Hatch over a drone's parachute, 120 a year. It opens forward edge first, and at 100° must leave its hinge by itself and pull out a line.

Opening (x from middle, y forward): (±48, 150), (±66, 230), (±66, 322), radius 12. Outer dome at these corners: z 41.5, 46.5, 52; on the middle line 52.5 at y 150 and 62.5 at y 322. A ledge 3 mm wide lies 1.1 mm under the outside.

A fixed 3 mm pin crosses at y 146, z 57, between ears that begin at x ±11.6. Its block has a flat top at z 53.5 behind the opening. A torsion spring, 13.6 mm wide, sits round the pin; its 1 mm leg points forward at x 6.3, z 59.3, to y 157. A latch arm holds the hatch down at y 316. Air at 18 m/s sucks with 4 N.

The hinge must let go, so the lugs are forks and not eyes: slots 3.25 mm wide, open to the rear when shut. At 100° a heel on each lug meets the fixed block and levers the fork off the pin. Such lugs on a domed panel suit PA12 powder printing, which makes them in one piece.

The panel is 1.1 mm thick to lie flush on the ledge, with a 0.6 mm gap round it. The suction is only 4 N, and the latch and the two lugs hold the panel down against it. The ledge bears it only from below, so the long sides are kept down by the dome's stiffness alone.

Each lug is 3.5 mm thick and stands between spring and ear, with 0.3 mm to the ear. A 1.6 mm hole in a small block takes the spring's leg loosely, so that it slides out as the hatch flies off. Under the front edge, at y 310, an eye with a 2 mm hole takes the line. A 20 × 4 mm vent slot crosses the panel at y 194.

The part in build123d (millimetres):

```python
"""Chute hatch."""

from functools import cache
from math import exp, hypot, radians, sqrt, tan
from build123d import *

ROOT_X = 125
ROOT_LE, LE_SWEEP = 445, 30
HINGE_HALF = 5.5  # half the wing's depth along the hinge line
ROOT_CROWN = 82
INCIDENCE, FLAT_FROM = 2, 0.3  # behind 30% of the chord the wing's underside is one plane
SEAM = 0.15
NOSE_Y, TAIL_Y, TAIL_ROUND = 565, 5, 36
POD_CROWN = {1: (118, 14), -1: (152, 12)}  # top and belly: amplitude, and slope at the tail
TAIL_HALF, CORNER_HALF, TAIL_SWELL = 25, 9, 33  # half depth of the blunt tail, middle and corners; width of the swell over the motor
ELEVON_CHORD = 55
EDGE_TOP = 2.0
CHUTE_PLAN = [(48, 150), (66, 230), (66, 322)]
HATCH_CORNER = 12
HATCH_THICK = 1.1
HATCH_GAP = 0.6
VENT_Y = 194
KNUCKLE_Y, KNUCKLE_RISE, KNUCKLE_R, KNUCKLE_PIN, HATCH_OPEN = 146, 4.9, 3.4, (3, 32), 100
SPRING_WIRE = 1
SPRING_R = 2.4
SPRING_COILS = 12
SPRING_PITCH = 1.05
DRAW_EYE_Y = 310  # the air takes the hatch off its pin, and a line from this eye draws the pilot chute out


def tand(angle):
    return tan(radians(angle))


def both_sides(half):
    """An outline from its right half."""
    return [*half, *[(-x, y) for x, y in reversed(half)]]


def rounded(points, radius, grow=0):
    with BuildSketch() as outline:
        Polygon(*points, align=None)
        fillet(outline.vertices(), radius)
        if grow:
            offset(amount=grow)
    return outline.sketch


REFLEX = (HINGE_HALF - EDGE_TOP) / ELEVON_CHORD  # slope of the elevon's top


def tail_y(x):
    return TAIL_Y + hypot(x, TAIL_ROUND) - TAIL_ROUND


def tail_half(x):
    return CORNER_HALF + (TAIL_HALF - CORNER_HALF) * exp(-((x / TAIL_SWELL) ** 2))


def crown(s, chord, amplitude, end, slope):
    """Height of a round-nosed section at the share s of its chord; it ends at that height and slope."""
    return sqrt(s) * (1 - s) * (amplitude * (1 - s) + (slope * chord + end) * s) + end * s


def sole(s, chord):
    """Depth of the wing's underside: a round nose, then a plane."""
    return (HINGE_HALF + (1 - s) * chord * tand(INCIDENCE)) * sqrt(1 - max(1 - s / FLAT_FROM, 0) ** 3)


def pod(x, t, side):
    """A point of the pod's top (side 1) or belly (-1); t runs from the nose, 0, to the blunt tail, 1. The pod is a dome that blends into the wing's root section."""
    s, q = t * t, (x / ROOT_X) ** 2
    dome = (1 - q) ** 2 * (1 + 1.5 * q + 1.5 * q * q)
    sweep = ROOT_X * tand(LE_SWEEP) / 2
    nose = ROOT_LE + sweep * (1 - q) + (NOSE_Y - ROOT_LE - sweep) * dome
    chord, root_chord = nose - tail_y(x), ROOT_LE - tail_y(ROOT_X)
    amplitude, slope = POD_CROWN[side]
    root = crown(s, root_chord, ROOT_CROWN, HINGE_HALF, REFLEX) if side > 0 else sole(s, root_chord)
    middle = crown(s, chord, amplitude, TAIL_HALF, tand(slope))
    blunt = (tail_half(x) - HINGE_HALF - (TAIL_HALF - HINGE_HALF) * dome) * s**4
    return Vector(x, nose - s * chord, side * (root + (middle - root) * dome + blunt))


def inside(surface, x, t, side, depth):
    """The point of the section at x that lies depth under the surface."""
    point = surface(x, t, side)
    along = (surface(x, t + 1e-5, side) - point).normalized()
    normal = along.cross(surface(x + 0.01, t, side) - point).normalized() * side
    flat = Vector(0, normal.Y, normal.Z if t else 0)
    return point - flat * (depth / flat.length**2)


def height(surface, x, y, side, depth=0):
    """z of the surface, or of a layer depth under it, over a point of the plan."""
    low, high = 0.0, 1.0
    for _ in range(22):
        t = (low + high) / 2
        low, high = (t, high) if inside(surface, x, t, side, depth).Y > y else (low, t)
    return inside(surface, x, t, side, depth).Z


def spline(points):
    return Edge.make_spline([Vector(p) for p in points], parameters=list(range(len(points))))


def section_curve(surface, x, side, depth=0):
    """From the seam along the leading edge to the rear."""
    nose, *rest, rear = [inside(surface, x, k / 20, side, depth) for k in range(21)]
    return spline([nose + Vector(0, 0, side * SEAM / 2), *rest, (x, surface(x, 1, side).Y, rear.Z) if surface is pod else rear])


def between(first, second):
    return Wire([first, Edge.make_line(first @ 1, second @ 1), second, Edge.make_line(second @ 0, first @ 0)])


def layer_section(surface, x, side, outer, inner):
    return between(*(section_curve(surface, x, side, depth) for depth in (outer, inner)))


def room_section(x, depth):
    curve = section_curve(pod, x, 1, depth)
    corner = Vector(x, (curve @ 1).Y, SEAM / 2)
    return Wire([curve, Edge.make_line(curve @ 1, corner), Edge.make_line(corner, curve @ 0)])


POD_STATIONS = [(ROOT_X - SEAM) * k / 10 for k in (-10, -9.8, -9.5, *range(-9, 10), 9.5, 9.8, 10)]


@cache
def pod_layer(side, outer, inner):
    """The layer of the pod's top or belly between two depths."""
    return Solid.make_loft([layer_section(pod, x, side, outer, inner) for x in POD_STATIONS])


@cache
def pod_room(depth):
    """All of the pod's upper half that lies deeper than this."""
    return Solid.make_loft([room_section(x, depth) for x in POD_STATIONS])


def hatch_plan(half, grow=0):
    return rounded(both_sides(half), HATCH_CORNER, grow)


def top_z(x, y):
    return height(pod, x, y, 1)


def hatch_panel(half):
    with BuildPart() as panel:
        extrude(hatch_plan(half, -HATCH_GAP), 80)
        add(pod_layer(1, 0, HATCH_THICK), mode=Mode.INTERSECT)
    return panel.part


KNUCKLE_Z = top_z(0, KNUCKLE_Y) + KNUCKLE_RISE
BLOCK_TOP = KNUCKLE_Z - KNUCKLE_R
SPRING_HALF = SPRING_COILS * SPRING_PITCH / 2
DRAW_EYE = (0, DRAW_EYE_Y, top_z(0, DRAW_EYE_Y) - 3.2)
LEG_HOLE = SPRING_WIRE + 0.6

with BuildPart() as lugs:
    with BuildSketch(Plane.YZ.offset(SPRING_HALF + 1.5)):
        with Locations((KNUCKLE_Y, KNUCKLE_Z)):
            Circle(KNUCKLE_R - 0.2)
            Polygon((0, -2.5), (5, -8), (16, -8), (16, -2), (0, KNUCKLE_R - 0.2), align=None)
            with Locations(Rot(0, 0, -HATCH_OPEN)):  # this heel meets the block, and levers the open hatch off its pin
                Polygon((-1.5, 0), (-5.5, 0), (-5.5, -KNUCKLE_R), (-1.5, -KNUCKLE_R), align=None)
    extrude(amount=3.5)
    mirror(about=Plane.YZ)
    with Locations((SPRING_HALF, KNUCKLE_Y + 7, KNUCKLE_Z + SPRING_R + 2)):  # seat of the spring's leg
        Box(5.5, 5, 12, align=(Align.CENTER, Align.MIN, Align.MAX))
    add(pod_room(0.5), mode=Mode.SUBTRACT)
    with Locations((0, CHUTE_PLAN[0][1] + HATCH_GAP + 0.3, BLOCK_TOP)):
        Box(40, 20, 20, align=(Align.CENTER, Align.MAX, Align.MAX), mode=Mode.SUBTRACT)
with BuildPart() as eye:
    with Locations(Pos(*DRAW_EYE) * Rot(0, 90, 0)):
        Cylinder(2.6, 5)
        Box(6, 5.2, 5, align=(Align.MAX, Align.CENTER, Align.CENTER))
        Cylinder(1, 5, mode=Mode.SUBTRACT)
    add(pod_room(0.5), mode=Mode.INTERSECT)
with BuildPart() as hatch:
    add([hatch_panel(CHUTE_PLAN), lugs.part, eye.part])
    with BuildSketch(Plane.YZ):  # the lugs are forks, open to the rear
        SlotCenterPoint((KNUCKLE_Y - KNUCKLE_R, KNUCKLE_Z), (KNUCKLE_Y, KNUCKLE_Z), KNUCKLE_PIN[0] + 0.25)
    extrude(amount=20, both=True, mode=Mode.SUBTRACT)
    with Locations(Pos(SPRING_HALF, KNUCKLE_Y + 10, KNUCKLE_Z + SPRING_R - 0.3) * Rot(90, 0, 0)):
        Cylinder(LEG_HOLE / 2, 8, mode=Mode.SUBTRACT)
    with BuildSketch():
        with Locations((0, VENT_Y)):
            SlotOverall(20, 4)
    extrude(amount=80, mode=Mode.SUBTRACT)

result = hatch.part
```
